Small electronic parts lie on this surface until an operator pushes them into a carrier tape beside it.

- Datum: top inner edge of the fixed rail; x along the tape from the machine's middle, v away from the tape, mm.
- The rail's top is flat from v 0 to 25, with M4 threads at x −76 and 311, v 16. A tape groove 3.2 wide and 1 deep runs along its inner edge and needs a roof there.
- A support flange at the same height spans x −66 to 333 and v 114 to 134, with M4 nuts at x −39 and 301, v 126.
- An entry lip, 1.5 thick, fills v 0 to 25 from x 364 on; its top should run on level.
- A sensor post stands left of x −87.
- Load: a leaning hand, 80 N. Wiped daily with alcohol.
- Yearly need: 150.

Alcohol, sliding parts and a leaning hand call for a hard, bare surface, so the table is a flat 304 sheet, cut by laser. It needs no bends, because rail and flange carry both long sides for most of their length.

The thickness is 1.5 mm, level with the entry lip. Between rail and flange 89 mm is free. If 100 mm of length shares the hand's load, the stress is (80 × 89/4) / (100 × 1.5²/6) = 47 MPa, well under yield. The right end is worse off, as it reaches 55 mm past the flange. With all 80 N on its corner and 100 mm of width sharing them, the stress is (80 × 55) / (100 × 1.5²/6) = 117 MPa, still under the 210 MPa or so at which 304 yields.

The sheet measures 472 × 134 mm. Its inner edge lies at v 0 and so roofs the tape groove. It starts at x −84, 3 mm clear of the sensor post. One corner is notched round the entry lip with gaps of 0.3 and 0.5 mm. Four 4.5 mm holes take the M4 screws, and the outer corners are rounded to 3 mm for the hand.

The model, in build123d:

```python
"""Rear table."""

from build123d import *

CLEAR = {3: 3.4, 4: 4.5, 5: 5.5, 6: 6.6}
RAIL_W = 25
REAR_Y = -6
TABLE_T, TABLE_X1 = 1.5, 388
REAR_TABLE_X0 = -84
REAR_TABLE_W = 134
TABLE_SCREWS_X, TABLE_SCREW_V = (-76, 311), 16
TABLE_EDGE_SCREWS_X, TABLE_EDGE_V = range(-120, 321, 110), 9  # for the machine's other table; not used here
SUPPORT_Y = 108
SUPPORT_TOP_X = (-39, 301)
SUPPORT_HOLE = 12
LIP_X = 375
LIP_TAIL = 11
UP = Rot(0, 0, 0)
DOWN = Rot(180, 0, 0)
SINKING = (Align.CENTER, Align.CENTER, Align.MAX)


def at(way, *points):
    """Places at the points, with z turned that way."""
    return [Pos(*point) * way for point in points]


def drill(places, d, depth):
    with Locations(*places):
        Cylinder(d / 2, depth, align=SINKING, mode=Mode.SUBTRACT)


def countersink(places, m, depth):
    drill(places, CLEAR[m], depth)
    with Locations(*places):
        Cone(m / 2, 1.12 * m, 0.62 * m, align=SINKING, mode=Mode.SUBTRACT)


def outline(points, plane=Plane.XY):
    """A sketch through the corners; a third number rounds that corner."""
    corners = [p[:2] for p in points]
    turn = sum(a[0] * b[1] - b[0] * a[1] for a, b in zip(corners, corners[1:] + corners[:1]))
    with BuildSketch(plane) as sketch:
        Polygon(*(corners if turn > 0 else corners[::-1]), align=None)
        for x, y, radius in (p for p in points if len(p) == 3):
            fillet(sketch.vertices().sort_by_distance((x, y, 0))[0], radius)
    return sketch.sketch


side = 1
x0 = REAR_TABLE_X0
width = REAR_TABLE_W
t = TABLE_T

lip_x, lip_v = LIP_X - LIP_TAIL - 0.3, RAIL_W + 0.5
corners = [(x0, 0, 3), (lip_x, 0, 3), (lip_x, lip_v), (TABLE_X1, lip_v, 3), (TABLE_X1, width, 3), (x0, width, 3)]
with BuildPart() as part:
    extrude(outline([(x, side * v, *rest) for x, v, *rest in corners]), t)
    drill(at(DOWN, *[(x, side * TABLE_SCREW_V, 0) for x in TABLE_SCREWS_X]), CLEAR[4], t)
    if side > 0:
        drill(at(DOWN, *[(x, SUPPORT_Y + SUPPORT_HOLE - REAR_Y, 0) for x in SUPPORT_TOP_X]), CLEAR[4], t)
    else:
        countersink(at(UP, *[(x, -TABLE_EDGE_V, t) for x in TABLE_EDGE_SCREWS_X]), 4, t)

result = part.part
```
